We need the first bone of a digit for a child's prosthetic hand: 200 a year, five to a hand. Datum: the rear pin's axis, with x toward the tip and z toward the back of the digit.

The rear end turns 90° downward on a 4.8 mm pin, in a 6 mm slot between lugs of 6 mm radius. With the digit straight, a fixed bar face stands at x = 0, from z = 6.6 up. With it closed, the palm's rim lies at x = 6 on the link's underside, and must stop it.

At x = 23 a second 4.8 mm pin carries the fingertip's fork: 10.4 mm wide, 6 mm slot, 5.5 mm radius. It rests 10° down and closes to 85° beyond that.

A 0.9 mm closing line passes under both pins with up to 120 N. Its 11.5 mm of travel must turn the rear joint 90° and the front one 61°. A 1.5 mm elastic passes above both. Neighbouring digits are 14 mm away, centre to centre.

The load runs along the digit, so I print the link in PLA on its underside, with the layers lying the same way.

A tongue 5.2 mm wide at each end leaves 0.4 mm a side in its slot, with 5.2 mm bores for the pins. The middle is 10.4 mm wide, so neighbours stay 3.6 mm apart.

The line runs in a 2 mm channel round a 3.6 mm radius at each pin. Its centre is then about 4.1 mm out, and 90° at the rear takes about 6.5 mm, which leaves about 5 mm for the front joint. A 1.4 mm bar with rounded ends keeps the line in its channel. The elastic has a 1.9 mm tunnel 4.5 mm above the pins.

A horn 9.3 mm high meets the fixed bar when the digit is straight, and a heel at x = 6.2 meets the rim when it is closed. The price is about 1 mm of wall between pin bore and cord ways, which is the weak spot in a sideways knock.

CAD program (CadQuery, mm):

```python
"""Proximal link."""

import cadquery as cq

AXIS_Z = 6  # knuckle and wrist axes above the rim
LINK_L, DIGIT_W = 23, 10.4
TIP_DROOP = 10  # a fingertip on its stop, against its link
MIDDLE_RANGE = 85
LEAD = 0.3  # lead-in of bores and pins
BORE_D = 5.2
TONGUE_W = 5.2
TONGUE_R, NOSE_R = 5.6, 6.1
HORN_H, HORN_L, HORN_FOOT, HORN_ROUND, HORN_EDGE = 9.3, 4.8, 8.4, 0.9, 0.5
HEEL_X = AXIS_Z + 0.2  # the heel of its rear shoulder stops the closed link under the palm's rim
LINK_BACK = [(HEEL_X, 7.2), (14, 6.4), (19.5, 6.9)]  # the hollow line of its back
SHOULDER_R, STOP_X = 6.7, 3.5  # lugs and fork swing inside this radius, and the fork stops this far behind its pin
STOP_PLAY = 2  # degrees left at the closed stop, for the layers' steps
LINK_ROUND, LINK_EDGE = 2, 0.8
TROUGH_Z, TROUGH_R = 6.5, 4  # runs out between the two front shoulders
PULLEY_R, CHANNEL_W, CHANNEL_Z = 3.6, 2, -1.2  # way of the closing line
KEEPER_X, KEEPER_T, KEEPER_R = (10, 15), 1.4, 5  # bar that keeps the line in its channel: flat between these, and round where the line turns, by 35 degrees at most
ELASTIC_Z, ELASTIC_BORE = 4.5, 1.9
FORK_R = 5.5


def bore(x, d, start, end):
    """A pin's bore along Y, with a lead-in at both mouths."""
    r = d / 2
    return (
        cq.Workplane("XY", origin=(x, 0, 0))
        .polyline([(0, start), (0, end), (r + LEAD, end), (r, end - LEAD), (r, start + LEAD), (r + LEAD, start)])
        .close()
        .revolve(360, (0, 0), (0, 1))
    )


def make_proximal_link():
    crown = 2 * NOSE_R - TONGUE_R
    # both tongues and the stop horn, as one plate with chamfered edges
    tongues = (
        cq.Workplane("XZ")
        .moveTo(0, -TONGUE_R)
        .lineTo(LINK_L, -TONGUE_R)
        .threePointArc((LINK_L + NOSE_R, NOSE_R - TONGUE_R), (LINK_L, crown))
        .lineTo(LINK_L - STOP_X - 1, crown)
        .lineTo(LINK_BACK[1][0], crown - 1)
        .lineTo(HORN_FOOT, crown - 0.2)
        .lineTo(HORN_L, HORN_H)
        .lineTo(0, HORN_H)
        .lineTo(0, TONGUE_R)
        .threePointArc((-TONGUE_R, 0), (0, -TONGUE_R))
        .close()
        .extrude(TONGUE_W / 2, both=True)
        .edges("|Y").edges(">Z").fillet(HORN_ROUND)
        .faces("|Y").edges().chamfer(HORN_EDGE)
    )

    # the thick middle
    link = (
        cq.Workplane("XZ")
        .moveTo(*LINK_BACK[0])
        .threePointArc(LINK_BACK[1], LINK_BACK[2])
        .lineTo(LINK_L - STOP_X, -TONGUE_R)
        .lineTo(HEEL_X, -TONGUE_R)
        .close()
        .extrude(DIGIT_W / 2, both=True)
        .edges("%CIRCLE").fillet(LINK_ROUND)
        .edges("|X").edges("<Z").chamfer(LINK_EDGE)
    )
    trough = (
        cq.Workplane("YZ", origin=(LINK_BACK[1][0], 0, TROUGH_Z + TROUGH_R))
        .circle(TROUGH_R)
        .extrude(LINK_L - LINK_BACK[1][0])
    )
    shoulders = (
        cq.Workplane("XZ")
        .pushPoints([(0, 0), (LINK_L, -0.4)])
        .circle(SHOULDER_R)
        .extrude(DIGIT_W / 2, both=True)
    )
    # the closed fingertip stops here
    stop = (
        cq.Workplane("XY")
        .box(12, DIGIT_W, 8, centered=(False, True, False))
        .translate((0, 0, -FORK_R))
        .rotate((0, 0, 0), (0, 1, 0), TIP_DROOP + MIDDLE_RANGE + STOP_PLAY)
        .translate((LINK_L, 0, 0))
    )
    link = link.cut(trough).cut(shoulders).cut(stop)

    link = link.union(tongues)
    for x in (0, LINK_L):
        link = link.cut(bore(x, BORE_D, -TONGUE_W / 2, TONGUE_W / 2))

    # the channel: round the rear tongue, where the elastic also lies as the digit bends, and under both pins
    pulleys = (
        cq.Workplane("XZ")
        .pushPoints([(0, 0), (LINK_L, 0)])
        .circle(PULLEY_R)
        .extrude(CHANNEL_W, both=True)
    )
    keeper = (
        cq.Workplane("XZ")
        .center(sum(KEEPER_X) / 2, KEEPER_T - TONGUE_R - KEEPER_R)
        .slot2D(KEEPER_X[1] - KEEPER_X[0] + 2 * KEEPER_R, 2 * KEEPER_R)
        .extrude(CHANNEL_W, both=True)
    )
    channel = (
        cq.Workplane("XZ")
        .polyline([(-8, 8), (-8, -8), (LINK_L + 8, -8), (LINK_L + 8, CHANNEL_Z), (0, CHANNEL_Z), (0, 8)])
        .close()
        .extrude(CHANNEL_W / 2, both=True)
        .cut(pulleys)
        .cut(keeper)
    )
    # the elastic's tunnel above both pins
    tunnel = cq.Workplane("YZ", origin=(-8, 0, ELASTIC_Z)).circle(ELASTIC_BORE / 2).extrude(LINK_L + 16)
    return link.cut(channel).cut(tunnel)


result = make_proximal_link()
```
